Under the drone, a 16 mm tube carries one side of the spray tank. Your part sits on top of that tube near its end and ties it to an upright strip. A separate cap closes round the tube from below, with two M3 screws coming up 13 mm either side of the tube's axis.

From that axis, the strip has two holes for M3 screws, 13 mm up and 5.5 mm to each side; it lies against your part's inner face. At the rear of the aircraft a pump plate lies against the outer face, 14 mm further out, where the tube ends. It has only one of these two holes at each tube, the one further from the aircraft's middle.

The tube pulls down with 150 N at a hard landing. The clamp must grip the tube firmly. Spray gets everywhere. 400 a year.

Threads from two directions and a true half bore call for a solid block, so this is milled from 6061-T6 and anodised. The two flat neighbours fix its thickness at 14 mm.

The half bore has the tube's own 8 mm radius. The lower face stops 0.3 mm above the axis, so the screws close on the tube before the two halves can meet.

The block rises to 18 mm. That leaves 10 mm of metal over the tube, with the M3 holes for the strip halfway up it, 3.5 mm below the top and 4.6 mm from the tube. They are threaded right through, so the rear blocks take the pump plate's screws from the other side, and one part does for all four.

At 35 mm wide, the block leaves 3.5 mm between each cap screw's thread and the tube and 3 mm outside it. Those threads are 7.7 mm deep.

The part in CadQuery (millimetres):

```python
"""Rail saddle. About the lower rail, Y up."""

import cadquery as cq

SIDES = (-1, 1)
TANK_SHOULDER = 187
RAIL_D = 16
LOW_RAIL_Z = TANK_SHOULDER - RAIL_D / 2
HANGER_BOLT_X = 5.5
HANGER_LOW_Z = 192
BLOCK_T = 14
SADDLE_W = 35
SADDLE_H = 18
RAIL_BOLT_X = 13
CLAMP_GAP = 0.3


saddle = (
    cq.Workplane("XY")
    .center(0, (SADDLE_H + CLAMP_GAP) / 2)
    .rect(SADDLE_W, SADDLE_H - CLAMP_GAP)
    .extrude(BLOCK_T)
    .edges("|Z")
    .fillet(1)
)
rail = cq.Workplane("XY").circle(RAIL_D / 2).extrude(BLOCK_T)
hanger_bolts = (
    cq.Workplane("XY")
    .pushPoints([(s * HANGER_BOLT_X, HANGER_LOW_Z - LOW_RAIL_Z) for s in SIDES])
    .circle(1.5)
    .extrude(BLOCK_T)
)
saddle = saddle.cut(rail).cut(hanger_bolts)

# XZ faces -Y, so the bolt holes run up into the block with a negative depth
rail_bolts = cq.Workplane("XZ").pushPoints([(s * RAIL_BOLT_X, BLOCK_T / 2) for s in SIDES])
saddle = saddle.cut(rail_bolts.circle(1.5).extrude(-8))
rail_bolts = cq.Workplane("XZ").pushPoints([(s * RAIL_BOLT_X, BLOCK_T / 2) for s in SIDES])
saddle = saddle.cut(rail_bolts.circle(1.25).extrude(-11))

result = saddle
```
